- A domed ear for each side of a toy robot's head; the two places are mirror images.
- Datum: the ear's seat on the head, x = 0, with x outward, y back and z up.
- The head's wall is 2 mm thick. It has a 4.5 mm hole at y = -6.3, z = 0, and a slot 2.15 mm wide that runs 5.7 mm back from the hole's middle. The head's front and rear halves part through the middle of the hole; the slot is in the rear half, and widens to 2.75 mm at the seam. The inside of the head can be reached before it is closed.
- A black oval badge, 13 x 25 mm and 1.2 mm thick, lies flush in the ear's face with its middle at y = 6. Its 2.3 mm peg reaches in to x = 3.4.
- A child may pull the ear with 90 N or try to turn it.
- 200,000 a year, both sides together.

If the ear is the same above and below its middle, turning it over makes it fit the other side, and one mould serves for all 200,000. So I draw it symmetrical about z = 0. It is a white ABS shell, 10.2 mm high.

The wall is 2.4 mm, because the badge's recess takes 1.25 and leaves 1.15 under it. A small boss with a 2.4 mm hole takes the badge's peg, which is cemented.

For fastening, a 4.25 mm boss goes through the head's hole and ends 0.3 mm past the wall. A washer-head screw from inside holds it, so nothing shows. The screw is driven first; then the ear is laid in the head's front half, and the rear half closes round the boss. The 90 N pull on about 4.3 mm of full 2.2 mm thread is 90 / 30 mm² = 3 MPa in the plastic. A rib behind the boss fits the slot and stops the ear from turning. At the foot a 0.5 mm step runs round the outline.

CAD program (FreeCAD, mm):

```python
"""Ear. The head of a screw in its boss lies behind the wall of the head."""

import math
import FreeCAD as App
import Part
from FreeCAD import Vector

BIG_WALL = 2  # head and torso
DRAFT = 1
CORE_DRAFT = 0.6
GAP = 0.15  # between pieces that lie still
SKIRT = 1.6  # a skin runs this far past its seam before it is trimmed
HEAD_SEAM = (-6.3, -0.17)  # y at z = 0, and its lean
EAR_RIM = [(17, 0), (16.3, 10), (13, 18), (6, 22.2), (-2, 22.6), (-10, 22), (-16, 18.5), (-18.6, 10), (-19, 0)]
EAR = dict(pole=(-4, 0), crown=10.2, full=(2.2, 2, 2))
EAR_BASE = (0.5, 2)  # its step and thickness
EAR_WALL, EAR_PEG_X = 2.4, 3.4
EAR_CAP = (6, 6.5, 12.5, 1.2)  # middle, half width, half height, thickness
PILOT = 1.8  # at its mouth
CLEAR = 2.4
BOSS = 4.3
PEG = 2.4
FAR = 120


def rise(angle):
    return math.tan(math.radians(angle))


def inset(points, by):
    """A polygon with every side moved inward."""
    turn = math.copysign(1, sum(a[0] * b[1] - a[1] * b[0] for a, b in zip(points, points[1:] + points[:1])))
    moved = []
    for before, here, after in zip(points[-1:] + points[:-1], points, points[1:] + points[:1]):
        a = (Vector(*here) - Vector(*before)).normalize()
        b = (Vector(*after) - Vector(*here)).normalize()
        step = (a + b) * (turn * by / (1 + a.dot(b)))
        moved.append((here[0] - step.y, here[1] + step.x))
    return moved


def evenly(rim, by=0.0, count=40):
    """Points at even steps on the smooth curve through a rim, moved inward."""
    curve = Part.BSplineCurve()
    curve.interpolate(Points=[Vector(*p) for p in rim], PeriodicFlag=True)
    length = curve.length()
    points = []
    for k in range(count):
        p = curve.value(curve.parameterAtDistance(length * k / count, curve.FirstParameter))
        points.append((p.x, p.y))
    return inset(points, by)


def ring(points, halfway=False):
    """A smooth closed curve; it starts at its first point, or halfway round."""
    curve = Part.BSplineCurve()
    curve.interpolate(Points=points, PeriodicFlag=True, Parameters=[float(k) for k in range(len(points) + 1)])
    if halfway:
        curve.setOrigin(curve.NbKnots // 2 + 1)
    return Part.Wire([curve.toShape()])


def dome(rim, pole, crown, full, wall=0.0, count=40, halfway=False):
    """Half a sculpted body, lofted along x from its rim on the seam to its crown over the pole.
    full: how square it is sideways, upward and downward (2 is an ellipse).
    With wall: the room inside. Every section lies within the one before, so it has draft all over."""
    points = evenly(rim, wall, count)
    crown -= wall
    mean = sum(full) / 3
    levels = [-(SKIRT + 0.3 * wall) / crown, *(1 - (1 - t) ** mean for t in (0.04, 0.1, 0.17, 0.25, 0.34, 0.44, 0.55, 0.66, 0.77, 0.87, 0.95))]
    sections = []
    for g in levels:
        section = []
        for u, v in points:
            du, dv = u - pole[0], v - pole[1]
            reach = math.hypot(du, dv)
            n = full[0] + ((full[1] if dv > 0 else full[2]) - full[0]) * (dv / reach) ** 2
            size = (1 - max(g, 0) ** n) ** (1 / n) * (1 - g * crown * rise(2 * DRAFT) / reach)
            section.append(Vector(crown * g, pole[0] + du * size, pole[1] + dv * size))
        sections.append(ring(section, halfway))
    return Part.makeLoft(sections, True, False, False, 8)


def slab(ys, zs, start, end, draft=0.0):
    """A rectangle drawn out along x; it narrows from start to end by the draft."""
    sections = []
    for x, by in ((start, 0), (end, abs(end - start) * rise(draft))):
        y0, y1, z0, z1 = ys[0] + by, ys[1] - by, zs[0] + by, zs[1] - by
        sections.append(Part.makePolygon([Vector(x, y0, z0), Vector(x, y1, z0), Vector(x, y1, z1), Vector(x, y0, z1), Vector(x, y0, z0)]))
    return Part.makeLoft(sections, True, True)


def turned(at, profile):
    """A round body about a line along x; profile: (radius, place) from one end to the other."""
    u, v = at
    # the profile leans a little off y, so that the boss's seam edge falls inside its key
    corners = [Vector(profile[0][1], u, v), *(Vector(h, u + 0.96 * r, v + 0.28 * r) for r, h in profile), Vector(profile[-1][1], u, v)]
    face = Part.Face(Part.makePolygon(corners + corners[:1]))
    return face.revolve(corners[0], Vector(1, 0, 0), 360)


def post(at, d, tip, root, draft=CORE_DRAFT):
    """A boss, peg or core pin: d across at its tip, and wider toward its root."""
    return turned(at, [(d / 2, tip), (d / 2 + abs(root - tip) * rise(draft), root)])


def oval(at, radii, start, end):
    """An elliptical peg."""
    sections = []
    for x in (start, end):
        middle = Vector(x, *at)
        ellipse = Part.Ellipse(middle + Vector(0, 0, radii[1]), middle + Vector(0, radii[0], 0), middle)
        sections.append(Part.Wire([ellipse.toShape()]))
    return Part.makeLoft(sections, True, True)


def pilot(at, mouth, floor):
    """The cored hole for a tapping screw, with its lead-in."""
    return turned(at, [(CLEAR / 2, mouth - 0.05), (PILOT / 2, mouth + 0.4), (PILOT / 2 - abs(floor - mouth) * rise(CORE_DRAFT), floor)])


def half_shell(skin, room, trim, pad, holes):
    """A moulded half: its skin less the room inside and all that lies past the seam. Pads end at the seam."""
    shell = skin.cut(room.cut(pad)).cut(trim)
    for hole in holes:
        shell = shell.cut(hole)
    return shell


def ear_body(wall=0.0, halfway=False):
    return dome(ear_rim(), wall=wall, count=28, halfway=halfway, **EAR)


def ear_rim():
    return [*EAR_RIM, *((y, -z) for y, z in EAR_RIM[-2:0:-1])]


EAR_KEY = (2, 5.5)  # width, and length back from the boss's middle


def ear_patch(by, start):
    return oval((EAR_CAP[0], 0), (EAR_CAP[1] + by, EAR_CAP[2] + by), start, EAR["crown"] + 2)


boss, cap, tip = (HEAD_SEAM[0], 0), (EAR_CAP[0], 0), -BIG_WALL - 2 * GAP

# the floor under the cap starts halfway round, so that its seam edge stays clear of the cap
holes = [ear_patch(GAP, 2).cut(ear_body(EAR_CAP[3] + 0.05, halfway=True)), post(cap, PEG, EAR_PEG_X - 1.4, EAR["crown"] + 1)]
base = Part.makeLoft([ring([Vector(x, y, z) for y, z in evenly(ear_rim()[2:] + ear_rim()[:2], x * rise(2 * DRAFT) - EAR_BASE[0], 28)]) for x in (-1, EAR_BASE[1])], True, True)
trim = Part.makeBox(FAR, 2 * FAR, 2 * FAR, Vector(-FAR, -FAR, -FAR))
ear = half_shell(ear_body().fuse(base), ear_body(EAR_WALL), trim, post(cap, PEG + 2.4, 3, EAR["crown"]), holes)
ear = ear.fuse(post(boss, BOSS - 0.05, tip, EAR["crown"] - 1.5))
ear = ear.fuse(slab((boss[0], boss[0] + EAR_KEY[1] + 0.1), (-EAR_KEY[0] / 2 - 0.1, EAR_KEY[0] / 2 + 0.1), EAR["crown"] - 2.1, tip + 0.3, CORE_DRAFT))
ear = ear.cut(pilot(boss, tip, EAR["crown"] - 2))

result = ear.removeSplitter()
Part.show(result)
```
